Job: the outer cover on one side of a delivery robot's tower. It should fit left and right alike; 8,000 a year.

Datum: floor under the robot's middle, x outward, y along the robot, z up, mm.
- Visible face at x 203, from z 270 to 913. The neighbouring covers begin at y -168 and 167.5.
- Top: tucks behind a cap whose wall lies between x 200 and 203 and starts at z 914. An aluminium flange with its face at x 196.5 stands inside it, from z 916 up.
- Bottom: four M4 screws at z 264, y ±45 and ±135, into a steel flange with its face at x 196.5. A base cover hides them.
- Along the front edge, door arms slide past inside, out to x 188.
- A steel tube 8 x 20 x 620 is bonded behind the front edge, from 121 to 141 mm off the middle.
- Five pillars behind its rear half, at y 55 to 150, end at x 198. The front half has none, because the door arms pass there.
- People lean on it with 100 N.

If the cover is symmetrical front to back, the left one is the right one turned round, and a single mould makes both. That settles most of the shape. It is moulded in ABS, 3 mm thick, and drawn straight outward.

Both long edges turn inward by 13 mm. Their tips end at x 190, 2 mm outside the door arms, so the front one borders the arms' slot, and both stiffen their edges. Lips at top and bottom are set in by 3.5 mm: the upper slips behind the cap with 0.5 mm to spare, the lower lies on the steel flange and takes the four screws. The top therefore needs no fasteners.

Four ribs, 6 mm deep and 580 long, run upright inside. The outer pair stands at y ±120, so the bonded tube lies against one of them. Under a hard push the rear half of the wall, whose inside is at x 200, gives 2 mm and then rests on the pillars.

The front edge has only the tube, whose wall is 1.5 mm (I = 676 mm⁴). Over the 650 mm between the lips, 100 N at mid-height bends it by 100 x 650³ / (48 x 210,000 x 676) = 4.0 mm. The tip has 2 mm, so it would rub on a door arm. So I ask the tube's designer for one of 10 x 40 x 620 with a 1.5 mm wall, from 121 to 161 mm off the middle. With 2,276 mm⁴ it bends by 1.2 mm, which leaves 0.8 mm to the arms, at the tip and at the tube's own inner face, also at x 190. The cover has room for it: 42.4 mm between the outer rib and the turned edge. The model below draws only the moulded cover, without any tube. Between the tube and the first pillars the ribs end 6 mm from the arms. Whether 100 N closes that gap is still to be tried on a first moulding, with the upper door open.

CAD program (FreeCAD, mm):

```python
"""Side skin. Drawn as the right one; the left is the same piece turned round."""

import math

import FreeCAD as App
import Part
from FreeCAD import Vector

LEFT = Vector(-1, 0, 0)
WALL = 3
RIB = 1.6
HALF_W = 203
SKIN_Y, SKIN_Z0, SKIN_Z1 = 166, 270, 913
SKIN_RETURN, LIP_H, LIP_INSET = 13, 13, 3.5  # the lips tuck behind cap and base
SIDE_LIP_Y = 150
CLEAR = {3: 3.4, 4: 4.5, 5: 5.5, 6: 6.6}  # ISO 273 medium

SKIN_SCREW_Z = 264
SIDE_SKIN_SCREWS = [Vector(HALF_W - LIP_INSET, y, SKIN_SCREW_Z) for y in (-135, -45, 45, 135)]


def polygon(points):
    """A closed wire through the points."""
    return Part.makePolygon(points + points[:1])


def holes(screws, d, depth=12):
    """A hole under each screw of a pattern."""
    return [Part.makeCylinder(d / 2, depth, at, LEFT) for at in screws]


def ribs(x, spots, length, height):
    """Drafted ribs that stand on the inside of the skin and run along z."""
    middle = (SKIN_Z0 + SKIN_Z1) / 2
    solids = []
    for y in spots:
        wires = []
        for h in (0, height):
            inset = h * math.tan(math.radians(1))
            dy, dz = RIB / 2 - inset, length / 2 - inset
            wires.append(polygon([
                Vector(x - h, y - dy, middle - dz),
                Vector(x - h, y + dy, middle - dz),
                Vector(x - h, y + dy, middle + dz),
                Vector(x - h, y - dy, middle + dz),
            ]))
        solids.append(Part.makeLoft(wires, True, True))
    return solids


def lips(face, half_length):
    """The stepped lips along a skin's top and bottom, with the skin's outside at x = face."""
    out, back = face - LIP_INSET, face - LIP_INSET - WALL
    solids = []
    for z, e in ((SKIN_Z0, -1), (SKIN_Z1, 1)):
        corners = [(face - 1, z), (out, z), (out, z + e * (LIP_H - 1)), (out - 1, z + e * LIP_H), (back, z + e * LIP_H), (back, z - e * 2.3), (face - 1, z - e * 2.5)]
        section = Part.Face(polygon([Vector(cx, -half_length, cz) for cx, cz in corners]))
        solids.append(section.extrude(Vector(0, 2 * half_length, 0)))
    return solids


tip = HALF_W - SKIN_RETURN
half = [(HALF_W, SKIN_Y - 0.2), (tip, SKIN_Y), (tip, SKIN_Y - WALL + 0.4), (HALF_W - WALL, SKIN_Y - WALL + 0.2)]
outline = half + [(x, -y) for x, y in half[::-1]]
section = Part.Face(polygon([Vector(x, y, SKIN_Z0) for x, y in outline]))
skin = section.extrude(Vector(0, 0, SKIN_Z1 - SKIN_Z0))
corner_edges = [e for e in skin.Edges if e.CenterOfMass.x > HALF_W - 0.01 and e.BoundBox.ZLength > 1]
skin = skin.makeFillet(2, corner_edges)

skin = skin.multiFuse(lips(HALF_W, SIDE_LIP_Y)).removeSplitter()
skin = skin.multiFuse(ribs(HALF_W - WALL, (-120, -40, 40, 120), 580, 6)).removeSplitter()
skin = skin.cut(holes(SIDE_SKIN_SCREWS, CLEAR[4]))

result = skin
Part.show(result)
```
